Three spring contacts in the nose of a 16 A cord connector need a body that places them, insulates them and lets the pins in. Take the mating face as z = 0. Pins of up to 6 x 2 mm enter at (±6.5, 4) and (0, −4). Each contact is 5.2 mm high, reaches 3.5 mm to the +x side of its pin's middle and lies from 5.2 to 27.8 mm deep. From 17.5 mm a channel floor, 0.76 mm thick, reaches 4.66 mm to the −x side of the pin's middle, and there the contact must be held against a forward drag of 20 N.

A holder and its cap close the back at z = 28 with pegs 3 mm long: two of 3.9 x 5.1 mm at (±8.5, −3.8) and, on the cap, one of 1.7 x 4.1 mm at (−0.5, 5). Ribs on the pegs' ends measure 5.6 and 4.6 mm overall. Soft PVC is then moulded round the part at up to 10 MPa, to a nose of 27.6 x 19.6 mm at the face, and must lock to it against 60 N. Pins reach 70 °C, flame class V-0 applies, and 200,000 a year are needed.

The contacts must keep their places at 70 °C while melt presses from outside, so I choose PBT-GF30 V0, injection moulded and parted at the back.

- **Slots:** 6.4 x 2.7 mm, and 7 x 2.7 mm for earth, with a 0.3 mm lead-in. Frames 1.4 mm wide carry them to the face; elsewhere the front stops 1.5 mm short, for the PVC.
- **Pockets:** 5.7 mm high, so that a contact can float and follow its pin. A step at 17.35 mm catches the channel's floor.
- **Sockets:** 4.2 x 5.4 mm and 2 x 4.4 mm, so only the pegs' end ribs are tight, by 0.2 mm. The sockets run on forward as cores, which avoids thick lumps.
- **Outside:** 25 x 17.6 mm at the back, plus a band 0.9 mm thicker over the last 6 mm. The band stiffens the walls, and its front edge, with a 13 mm long key slot, locks the part in the PVC.

The part in FreeCAD (millimetres):

```python
"""Contact housing."""

import math

import FreeCAD as App
import Part
from FreeCAD import Vector

DRAFT = 0.6
POLE_PITCH, EARTH_OFFSET = 13, 8
SLOT_W, EARTH_SLOT_W, SLOT_H, SLOT_LEAD = 6.4, 7, 2.7, 0.3  # at their narrowest
STRIP_T = 0.76
CHANNEL_START = 17.5
SPINE_X = -3.9
FRAME = 1.4  # the housing shows as a frame round each slot
SKIN = 1.5
HOUSING_END = 28
HOUSING_W, HOUSING_H, HOUSING_R = 25, 17.6, 2.5
BAND_Z, BAND_T = 22, 0.9  # behind the nose the walls are thicker, against the melt
POCKET_X, POCKET_H, POCKET_Z, POCKET_R, POCKET_LEAD = 3.7, 5.7, 4.5, (2.2, 0.6), 0.4
PLAY = 0.3
SOCKETS, CAP_SOCKET, SOCKET_R = [(8.5, -3.8, 4.2, 5.4), (-8.5, -3.8, 4.2, 5.4)], (-0.5, 5, 2, 4.4), 0.6  # x, y, width, height
PEG_L = 3
KEY_W, KEY_H, KEY_L = 2.6, 7.5, 13
POLES = {"Line": (POLE_PITCH / 2, EARTH_OFFSET / 2), "Neutral": (-POLE_PITCH / 2, EARTH_OFFSET / 2), "Earth": (0, -EARTH_OFFSET / 2)}
SLOT = {"Line": SLOT_W, "Neutral": SLOT_W, "Earth": EARTH_SLOT_W}


def spread(length):
    """How far a drafted wall leans out over a length."""
    return length * math.tan(math.radians(DRAFT))


def rectangle(w, h, x, y, z):
    """A sharp-cornered wire centred on (x, y, z)."""
    corners = [(-1, -1), (1, -1), (1, 1), (-1, 1), (-1, -1)]
    return Part.makePolygon([Vector(x + i * w / 2, y + j * h / 2, z) for i, j in corners])


def rounded(w, h, r, x, y, z, right=None):
    """A round-cornered wire centred on (x, y, z); the corners at +x may have a radius of their own."""
    right = r if right is None else right
    corners = [(1, 1, right), (-1, 1, r), (-1, -1, r), (1, -1, right)]
    arcs = []
    for n, (i, j, radius) in enumerate(corners):
        centre = Vector(x + i * (w / 2 - radius), y + j * (h / 2 - radius), z)
        arcs.append(Part.makeCircle(radius, centre, Vector(0, 0, 1), 90 * n, 90 * n + 90))
    edges = []
    for n, arc in enumerate(arcs):
        following = arcs[(n + 1) % 4]
        edges += [arc, Part.makeLine(arc.Vertexes[-1].Point, following.Vertexes[0].Point)]
    return Part.Wire(edges)


def drafted(w, h, r, x, y, z, length):
    """A round-cornered block that narrows from z on, upwards or, with a negative length, downwards."""
    lean = spread(abs(length))
    start = rounded(w, h, r, x, y, z)
    end = rounded(w - 2 * lean, h - 2 * lean, r - lean, x, y, z + length)
    return Part.makeLoft([start, end], True, True)


def chamfer_openings(body, z, size):
    """Chamfer the rims of all openings in the faces at height z."""
    rims = []
    for face in body.Faces:
        box = face.BoundBox
        if abs(face.CenterOfMass.z - z) < 1e-4 and box.ZLength < 1e-3:
            outer = face.OuterWire
            for wire in face.Wires:
                if not wire.isSame(outer):
                    rims += wire.Edges
    return body.makeChamfer(size, rims)


def housing_form():
    """The housing as the later moulds see it: their end blocks hold it by three blades that fill its slots."""
    form = drafted(HOUSING_W, HOUSING_H, HOUSING_R, 0, 0, HOUSING_END, SKIN - HOUSING_END)
    band = drafted(
        HOUSING_W + 2 * BAND_T, HOUSING_H + 2 * BAND_T, HOUSING_R + BAND_T, 0, 0, HOUSING_END, BAND_Z - HOUSING_END
    )
    form = form.fuse(band).removeSplitter()
    for pole, (x, y) in POLES.items():
        w, h = SLOT[pole] + 2 * FRAME, SLOT_H + 2 * FRAME
        form = form.fuse(Part.makeBox(w, h, POCKET_Z, Vector(x - w / 2, y - h / 2, 0)))
    lean = spread(POCKET_Z)
    for pole, (x, y) in POLES.items():  # slots
        mouth = rectangle(SLOT[pole] + 2 * lean, SLOT_H + 2 * lean, x, y, 0)
        form = form.cut(Part.makeLoft([mouth, rectangle(SLOT[pole], SLOT_H, x, y, POCKET_Z)], True, True))
    form = chamfer_openings(form.removeSplitter(), 0, SLOT_LEAD)
    lean = spread(KEY_L)
    # key for the body's PVC
    key = drafted(KEY_W + 2 * lean, 2 * KEY_H + 2 * lean, KEY_W / 3 + lean, 0, HOUSING_H / 2, SKIN, KEY_L)
    return form.cut(key)


def pocket_outline(start, end, lean, z):
    return rounded(
        end - start + 2 * lean,
        POCKET_H + 2 * lean,
        POCKET_R[0] + lean,
        (start + end) / 2,
        0,
        z,
        right=POCKET_R[1] + lean,
    )


def pocket(z, start, end):
    """A contact's room from z on, between x = start and end; it is round on the side of the channel's floor."""
    mouth = pocket_outline(start, end, spread(HOUSING_END - z), HOUSING_END)
    return Part.makeLoft([pocket_outline(start, end, 0, z), mouth], True, True)


seat, step = HOUSING_END - PEG_L, CHANNEL_START - PLAY / 2
housing = housing_form()
# the step between the leaves' room and the channel's holds the contact back
room = pocket(POCKET_Z, -POCKET_X, POCKET_X).fuse(pocket(step, SPINE_X - STRIP_T - PLAY / 2, 0)).removeSplitter()
for x, y in POLES.values():
    housing = housing.cut(room.translated(Vector(x, y, 0)))
housing = chamfer_openings(housing.removeSplitter(), HOUSING_END, POCKET_LEAD)
for x, y, w, h in (*SOCKETS, CAP_SOCKET):  # seats for the pegs, which run on as cores
    socket = Part.Face(rounded(w, h, SOCKET_R, x, y, seat))
    housing = housing.cut(socket.extrude(Vector(0, 0, PEG_L)))
    housing = housing.cut(drafted(w, h, SOCKET_R, x, y, seat, (POCKET_Z if y < 0 else step) - seat))

result = housing.removeSplitter()
Part.show(result)
```
